This lever sits on top of a vehicle's steering pin, takes the pull of the steering spring and shows a sensor the steering angle. Datum: the pin's axis. Angles run counter-clockwise from above, from straight back, with the wheels straight.

- Pin: 25 mm, with two flats 20 mm apart, parallel to the straight-back direction. It stands 11.6 mm above the sleeve that the lever rests on, and a 30 mm washer clamps the lever from above.
- Spring post: 28 mm across, M10 screw, at radius 70, 57 degrees. The spring pulls with up to 1.29 kN, 51 mm above the lever.
- Damper post: 20 mm across, M8 screw, at radius 105, 32 degrees.
- Sensor: 12 mm across, reads gaps up to 6 mm. Its face is 53 mm from the axis, and at the right lock it looks at the lever's 269 degree direction. We want a 1.5 mm gap there, growing by 0.1 mm per degree over the first 45 degrees of left turn.

Ballast leaves a radius of 130 mm. Yearly need: 300.

Everything here lies in one plane, so the lever is a single laser-cut plate of mild steel, zinc plated. It is 12 mm thick: the washer then bears on the lever and not on the pin's end, and the M10 and M8 threads for the posts can be tapped straight into it.

The spring pulls 51 mm above the plate, 57 mm above the middle of its thickness, and bends it with 1,290 x 0.057 = 74 N m. Beside the 52 mm hub the arm is about 57 mm wide, which gives 74,000 / (57 x 12^2 / 6) = 54 MPa. One arm carries both posts. It bulges round the spring post and ends at a radius of 121 mm.

The hole copies the pin's flats with 0.2 mm of play. Away from the arm, the plate's edge forms the sensor's cam: its radius falls from 51.5 mm at the right lock to 47 mm after 45 degrees, so the gap grows from 1.5 to 6 mm. The laser cuts this curve along with the outline, and no separate cam is needed. It is one arc, which keeps within 0.1 mm of an even fall. The curve runs on to 55 degrees, where its radius is 46 mm, because the sensor's face is 12 mm across. A curve that ended at 45 degrees would end under the middle of the face: from about 38 degrees on, part of the face would look past the edge and the sensor would read too wide a gap.

The part in build123d (millimetres):

```python
"""Steering lever. One arm carries the posts of the spring and the damper, and the tail is the corner sensor's cam."""

import math
from build123d import *

LEVER_T = 12
LEVER_HUB = 52
LEVER_FLATS = 20
LEVER_L, LEVER_ANGLE = 70, 57
DAMPER_R = 105
DAMPER_ANGLE = 32
SENSOR_ANGLE, SENSOR_R, CAM_GAP, CAM_FALL, CAM_SWING = 269, 53, 1.5, 0.1, (-10, 55)   # the gap at the right lock, and its growth to a degree; the cam runs 10 degrees past both ends of the 45 that are read, to cover the sensor's whole face


def sin(degrees):
    return math.sin(math.radians(degrees))


def cos(degrees):
    return math.cos(math.radians(degrees))


def tan(degrees):
    return math.tan(math.radians(degrees))


def polar(radius, degrees):
    return radius * cos(degrees), radius * sin(degrees)


def line(points, close=True):
    """A wire through (x, y) or (x, y, corner radius)."""
    corners = []
    for k, point in enumerate(points):
        here = Vector(*point[:2])
        if len(point) == 2 or not point[2]:
            corners.append([here])
            continue
        back, ahead = ((Vector(*points[(k + step) % len(points)][:2]) - here).normalized() for step in (-1, 1))
        half = back.get_angle(ahead) / 2
        corners.append([here + back * point[2] / tan(half), here + (back + ahead).normalized() * point[2] * (1 / sin(half) - 1), here + ahead * point[2] / tan(half)])
    edges = []
    for k, corner in enumerate(corners):
        if len(corner) == 3:
            edges.append(Edge.make_three_point_arc(*corner))
        following = corners[(k + 1) % len(corners)][0]
        if (close or k + 1 < len(corners)) and (following - corner[-1]).length > 1e-6:
            edges.append(Edge.make_line(corner[-1], following))
    return Wire(edges)


def outline(points, plane=Plane.XY):
    """A sketch with that rim, facing along the plane's normal."""
    area = sum(a[0] * b[1] - a[1] * b[0] for a, b in zip(points, [*points[1:], points[0]]))
    return plane * Face(line(points if area > 0 else points[::-1]))


def holes(diameter, spots, plane=Plane.XY, depth=3000):
    """Holes that reach that far to each side of the plane."""
    with Locations(plane), Locations(*spots):
        Hole(diameter / 2, depth)


root, tip = LEVER_HUB / 2 - 2, DAMPER_R + 16
arm = [(0, -root), (tip, -14, 12), (tip, 14, 12), (*polar(LEVER_L + 15, LEVER_ANGLE - DAMPER_ANGLE + 14), 20), (0, root)]
cam = [polar(SENSOR_R - CAM_GAP - CAM_FALL * swing, SENSOR_ANGLE - swing) for swing in (CAM_SWING[0], sum(CAM_SWING) / 2, CAM_SWING[1])]
with BuildPart() as part:
    with BuildSketch():
        with BuildLine():
            ThreePointArc(*cam)
            Polyline(cam[2], (0, 0), cam[0])
        make_face()
        Circle(LEVER_HUB / 2)
        add(Rot(0, 0, DAMPER_ANGLE) * outline(arm))
        with BuildSketch(mode=Mode.SUBTRACT):
            Circle(12.6)
            Rectangle(30, LEVER_FLATS + 0.2, mode=Mode.INTERSECT)
    extrude(amount=LEVER_T)
    holes(10, [polar(LEVER_L, LEVER_ANGLE)])
    holes(8, [polar(DAMPER_R, DAMPER_ANGLE)])

result = part.part
```
